The cables to a robot's wrist part at a plug and socket below the elbow. Design what holds the socket there.

Coordinates start on the elbow axis: X forward, Y left, Z up. The elbow casting offers a flat pad at Y −52, facing left, from X −26 to 72, with M8 threads at X −10, Z −166 and at X 56, Z −152. The socket hangs with the top of its feet at Z −215. Its four M6 holes are at X 127 and 159, Y 14 and 90. A motor above comes down to Z −85. Plug, socket and cable ends weigh about a kilogram, but a fitter may pull down with 200 N. Paint must stand oil mist and spatter. One per robot, 800 robots a year.

From the pad the socket's middle is 104 mm to the left and a little below the screws, so an upright leg with a shelf at its foot reaches it. Cut from 4 mm DC01, that takes a single bend.

The shelf's underside is at Z −215. It extends 154 mm from the pad, past the far screws at 142, and forward to X 208. Four 6.6 mm holes take the socket's screws, with nuts on top, where there is ample room below the motor.

A 200 N pull at 104 mm makes 20.8 N m. The bend is 232 mm wide: 20,800 / (232 × 16 / 6) = 34 MPa. The upright leg narrows towards its two 9 mm screw holes, since no load passes through the corner above the socket. Only the 96 mm that meet the pad, from X −24 to 72, pass the moment on to the screws: 20,800 / (96 × 16 / 6) = 81 MPa, where DC01 yields at 140 or more.

Laser cutting gives the slanted outline at no extra cost. The piece is tumbled so that its edges don't cut cables, then painted.

CAD program (CadQuery, mm):

```python
"""Elbow bracket. X is the brief's X and Y is its Z; Z points right, from the leg's left face at the brief's Y -48."""

import math
import cadquery as cq

CLEARANCE = {6: 6.6, 8: 9}
ELBOW_WALL = -58
ELBOW_BRACKET_SPOTS = [(-10, -166), (56, -152)]
COUPLING_SHELF = -215
COUPLING = (105, 52, COUPLING_SHELF - 22)
COUPLING_SPOTS = [(COUPLING[0] + x, COUPLING[1] + y) for x in (22, 54) for y in (-38, 38)]
BEND_K = 0.38


def allowance(thick):
    return math.pi / 2 * thick * (1 + BEND_K)


t = 4
left, right = -24, 208
bend_y = COUPLING_SHELF + 2 * t  # where the flat part ends and the bend begins
fold = allowance(t) - bend_y - t  # from a Y in the blank to its Z on the flange

# The flat part, on the elbow's wall
plate = (
    cq.Workplane("XY")
    .polyline([(left, bend_y), (right, bend_y), (right, -192), (70, -138), (left, -150)])
    .close()
    .extrude(t)
    .edges("|Z and (not <Y)")
    .fillet(8)
)

# The square bend, at an inner radius of one thickness
c = math.sqrt(0.5)
bend = (
    cq.Workplane("YZ", origin=(left, 0, 0))
    .moveTo(bend_y, 0)
    .lineTo(bend_y, t)
    .threePointArc((bend_y - 2 * t * c, -t + 2 * t * c), (COUPLING_SHELF, -t))
    .lineTo(COUPLING_SHELF + t, -t)
    .threePointArc((bend_y - t * c, -t + t * c), (bend_y, 0))
    .close()
    .extrude(right - left)
)

# The flange that carries the coupling
flange = (
    cq.Workplane("XZ", origin=(0, COUPLING_SHELF + t, 0))
    .polyline([(left, -t), (right, -t), (right, -362 + fold), (-8, -362 + fold), (left, -245 + fold)])
    .close()
    .extrude(t)
    .edges("|Y and <X and (not >Z)")
    .fillet(30)
    .edges("|Y and <Z")
    .fillet(8)
)

result = (
    plate.union(bend)
    .union(flange)
    .copyWorkplane(cq.Workplane("XY"))
    .pushPoints(ELBOW_BRACKET_SPOTS)
    .circle(CLEARANCE[8] / 2)
    .cutThruAll()
    .copyWorkplane(cq.Workplane("XZ"))
    .pushPoints([(x, t - (y - (ELBOW_WALL + 6))) for x, y in COUPLING_SPOTS])
    .circle(CLEARANCE[6] / 2)
    .cutThruAll()
)
```
